Two panels of ribs push out the flanks of a dinosaur figure so that it seems to breathe. They hang from hinges high in the trunk. We need the part that carries one end of both hinges; a second one faces it at the far end, so 24 a year.

It sits on the flat face of an upright 20 × 20 steel tube in the figure's middle plane. The hinge axes run along the figure, level with each other, 90 to each side of the tube's middle. Each axis turns in a flanged bronze bush, 8 bore, 12 outside, with 6 mm of barrel behind a flange of 16 × 2. The flange faces away from the tube.

Each panel rocks by about 2°, ten times a minute. At the drive's rating a bush sees about 320 N. The place is dry but can't be reached once the hide is on.

Loads are small here; alignment matters more. One plate carries both bushes, so their spacing of 180 is set by the cut and not by a welder.

It is 6 mm S235, cut by laser, as thick as the bush's barrel is long. The seats are reamed to 12 only after the plate has been welded to its post, since the heat would pull a finished bore out of round or out of line. The laser cuts them at 11.7, as the program draws them: cut at 12, they would leave the reamer nothing to cut and the pressed bush no sure grip.

The outline is a flat lozenge. Each end has a radius of 16, which leaves 10 mm of steel round the seat and backs the whole 16 flange. The middle has a radius of 24, so the plate is 48 high where it crosses the tube and gets a weld of nearly that length along each side. At 320 N the bush carries 320 / (8 × 8) = 5 MPa.

The part in build123d (millimetres):

```python
"""Rib bracket, drawn flat: z = 0 lies on the tube's face, x runs across the figure, and the hinge axes run along z."""

import math
from collections import namedtuple
from itertools import pairwise
from build123d import *

Bush = namedtuple("Bush", "outer long flange thick")
BUSHES = {8: Bush(12, 8, 16, 2), 12: Bush(18, 12, 24, 3)}  # each bore is sized last, to H7, by the mandrel that presses the bush in
LIGHT_PLATE = 6
REAMING = 0.3  # the laser cuts a seat so much smaller; it is reamed to the bush's size after welding
RIB_HINGE = (90, 2980)


def polar(radius, angle):
    return Vector(radius * math.cos(math.radians(angle)), radius * math.sin(math.radians(angle)))


def lobes(*chains):
    """The outline round chains of circles (x, y, radius), each joined to the next by its tangents."""
    with BuildSketch() as face:
        for chain in chains:
            for x, y, radius in chain:
                with Locations((x, y)):
                    Circle(radius)
            for (x0, y0, r0), (x1, y1, r1) in pairwise(chain):
                way, spread = math.degrees(math.atan2(y1 - y0, x1 - x0)), math.degrees(math.acos((r0 - r1) / math.hypot(x1 - x0, y1 - y0)))
                a, b = Vector(x0, y0), Vector(x1, y1)
                Polygon(a + polar(r0, way - spread), b + polar(r1, way - spread), b + polar(r1, way + spread), a + polar(r0, way + spread), align=None)
    return face.sketch


def plate(shape, thickness, *holes):
    """A cut plate; holes: a diameter and its places."""
    with BuildPart() as piece:
        extrude(shape, amount=thickness, dir=(0, 0, 1))
        for diameter, places in holes:
            with Locations(*places):
                Hole(diameter / 2)
    return piece.part


y = RIB_HINGE[0]

result = plate(lobes([(-y, 0, 16), (0, 0, 24), (y, 0, 16)]), LIGHT_PLATE, (BUSHES[8].outer - REAMING, [(-y, 0), (y, 0)]))
```
